- A copper jaw holds each fuse blade in a 250 A switch, but copper alone cannot keep up the force. This part squeezes the jaw's two legs together with up to 100 N a side.
- Datum: blade's middle plane, x = 0; underside of the strap that carries the jaw, z = 0.
- Jaw: 20 mm long; its legs' outer faces are 10 mm apart from z = 24 to 39, and 20 mm apart below z = 16. Press between z = 30 and 37.
- Strap: 25 mm wide, 5 mm thick. It rests on moulded seats 16.4 mm apart along its length; the floor between them can be lowered to suit.
- Room: the cheeks of an arc chute stand 20 mm from the middle on either side.
- Movement: each leg gives way 0.7 mm as a blade enters.
- Warm air, about 60 °C; no current is to be relied on through this part.
- Yearly need: 12,000, six per switch.

Both legs need equal force, so one leaf passes under the strap and presses on both. The strap holds it down, without a fastener of its own. I stamp it from stainless 301 spring strip, 16 x 1.2 mm; the width fits between the seats with 0.2 mm a side.

The foot spreads to about 38 mm, which leaves 1 mm to each cheek of the chute. From there the legs lean inward past the strap and the jaw's wide lower part to short flats against the jaw. The long way round makes the spring soft. The legs are formed 9° further in than they sit, about 5 mm at the jaw, which provides the preload. The 0.7 mm that a blade adds is only about a seventh of that.

At 100 N the foot sees at most about 100 x 34 / (16 x 1.2² / 6) = 890 MPa, which calls for spring-hard strip. The bends have a 5 mm inside radius.

CAD program (CadQuery, mm):

```python
"""Jaw spring. Passes under the strap and presses both legs of the jaw.
Here the strap's underside lies at z = -43, and the middle of the jaw's length at y = 59.5"""

import math

import cadquery as cq

BLADE_T = 6
FUSE_Z = -19
BAR_T = 5
JAW_GAP, JAW_W, JAW_T = 99, 20, 2
JAW_Y = (JAW_GAP + JAW_W) / 2
JAW_SPRING_W, JAW_SPRING_T = 16, 1.2
JAW_SPRING_FOOT, JAW_SPRING_Z = 22, (FUSE_Z + 6, FUSE_Z + 13)
STRAP_TOP = -38
STRAP_Z = STRAP_TOP - BAR_T
BEND_R = 5 + JAW_SPRING_T / 2  # at the middle of the sheet


def around(centre, radius, angle):
    """The point of a bend at an angle from +X."""
    return centre[0] + radius * math.cos(angle), centre[1] + radius * math.sin(angle)


grip = BLADE_T / 2 + JAW_T + JAW_SPRING_T / 2
foot_z = STRAP_Z - JAW_SPRING_T / 2
splay = math.atan2(JAW_SPRING_FOOT - grip, JAW_SPRING_Z[0] - foot_z)

# centres of the two bends in a leg
waist = (grip + BEND_R, JAW_SPRING_Z[0] + BEND_R * math.tan(splay / 2))
foot = (JAW_SPRING_FOOT - BEND_R / math.tan(math.pi / 4 - splay / 2), foot_z + BEND_R)
waist_mid = math.pi + splay / 2
foot_mid = splay / 2 - math.pi / 4

half_t = JAW_SPRING_T / 2
wide, tight = BEND_R + half_t, BEND_R - half_t

spring = (
    cq.Workplane("XZ", origin=(0, JAW_Y, 0))
    # outer face, from the middle of the foot up to the grip
    .moveTo(0, foot_z - half_t)
    .lineTo(foot[0], foot_z - half_t)
    .threePointArc(around(foot, wide, foot_mid), around(foot, wide, splay))
    .lineTo(*around(waist, tight, math.pi + splay))
    .threePointArc(around(waist, tight, waist_mid), around(waist, tight, math.pi))
    .lineTo(grip + half_t, JAW_SPRING_Z[1])
    # inner face, back down
    .lineTo(grip - half_t, JAW_SPRING_Z[1])
    .lineTo(*around(waist, wide, math.pi))
    .threePointArc(around(waist, wide, waist_mid), around(waist, wide, math.pi + splay))
    .lineTo(*around(foot, tight, splay))
    .threePointArc(around(foot, tight, foot_mid), around(foot, tight, -math.pi / 2))
    .lineTo(0, foot_z + half_t)
    .close()
    .extrude(JAW_SPRING_W / 2, both=True)
    .mirror("YZ", union=True)
)

result = spring
```
